Each drive wheel of a 32 kg robot swings on an arm, and this part hangs that arm's pivot under the plastic chassis. Take the pivot axis at the wheel's mid-plane as datum, x forward, z up.

The chassis underside is at z 33. It offers bosses for 4.2 mm thread-forming screws at x −4 and 12, y ±5.5, and two low ribs whose faces stand at x −10.1 and 18.1. The pivot shaft is 7.95 mm in diameter and passes right through. The arm straddles the hanger: its plain bushes have their flange faces at y ±17, and the hanger locates the arm sideways with little play. Ahead of the hanger a cross-piece joins the arm's two sides: its rear face stands at x 22, from z −14 to 10, and swings up by 19.3° as the wheel drops.

Reversing at peak torque with the spring pulling brings about 190 N to the shaft, nearly all of it horizontal. The shaft also carries one end of a sweeping deck, 46 mm inboard on the robot's right and 23 mm on its left. At the right end this brings up to 280 N if the deck's lift stalls while it is caught. Floor water splashes here. We build 4,000 a year.

A channel suits this job: its web screws to the chassis and its two cheeks hold the shaft close to the arm's bushes. I bend it from 2 mm galvanised steel. It is 33.6 mm wide outside, which leaves 0.2 mm to each bush flange.

Both 8 mm holes are reamed in line after bending, because the bends would otherwise set them askew. A stalled deck puts 280 × 62 / 32 = 540 N on the nearer cheek, or 34 MPa under the shaft.

Driving tips the hanger by 190 N × 33 mm, which puts about 130 N on each of the two farther screws; the deck's twist must be tested. The web is therefore 28 mm long, which puts the screws 6 mm from its ends and fills the space between the chassis ribs, so the ribs square it. The cheeks taper to a rounded foot 9 mm below the axis, leaving 5 mm of metal under the hole. The taper also keeps them over 1 mm clear of the arm's cross-piece when the wheel hangs right down.

The model, in CadQuery:

```python
"""Wheel hanger. The pivot axis lies at x 65, z 58, from the robot's middle and the floor; y 0 is the wheel's mid-plane."""

import cadquery as cq

PLATE_Z = 91
HEAVY = 2
WHEEL_Y = 145
PIVOT_X, PIVOT_Z, PIVOT_D = 65, 58, 8  # on each side a stub shaft carries the wheel arm and one end of the sweeping deck
ARM_Y = (124, 166)
ARM_T = 3
HANGER_X = (55, 83)
BUSH_FLANGE = 1
END_PLAY = 0.2


def hanger(x0, x1, pivot_x, half):
    """A channel under the chassis whose cheeks carry a pivot shaft."""
    middle = (x0 + x1) / 2
    bottom = PIVOT_Z - 10

    body = (
        cq.Workplane("XZ")
        .polyline([
            (x0, PLATE_Z),
            (x0, PLATE_Z - 7),
            (pivot_x - 9, PIVOT_Z - 9),
            (pivot_x + 9, PIVOT_Z - 9),
            (x1, PLATE_Z - 7),
            (x1, PLATE_Z),
        ])
        .close()
        .extrude(half, both=True)
        .faces("<Z").edges("|Y").fillet(8)
        .faces(">Z").edges("|X").fillet(2 * HEAVY)
    )
    channel = (
        cq.Workplane("XY", origin=(middle, 0, bottom))
        .box(x1 - x0, 2 * (half - HEAVY), PLATE_Z - HEAVY - bottom, centered=(True, True, False))
        .faces(">Z").edges("|X").fillet(HEAVY)
    )
    pivot = (
        cq.Workplane("XZ")
        .center(pivot_x, PIVOT_Z)
        .circle(PIVOT_D / 2)
        .extrude(half + 1, both=True)
    )
    screws = (
        cq.Workplane("XY", origin=(middle, 0, PLATE_Z - HEAVY - 1))
        .rarray(x1 - x0 - 12, 11, 2, 2)
        .circle(4.8 / 2)
        .extrude(HEAVY + 2)
    )
    return body.cut(channel).cut(pivot).cut(screws)


def make_wheel_hanger():
    half = ARM_Y[1] - ARM_T - BUSH_FLANGE - END_PLAY - WHEEL_Y
    return hanger(*HANGER_X, PIVOT_X, half)


result = make_wheel_hanger()
```
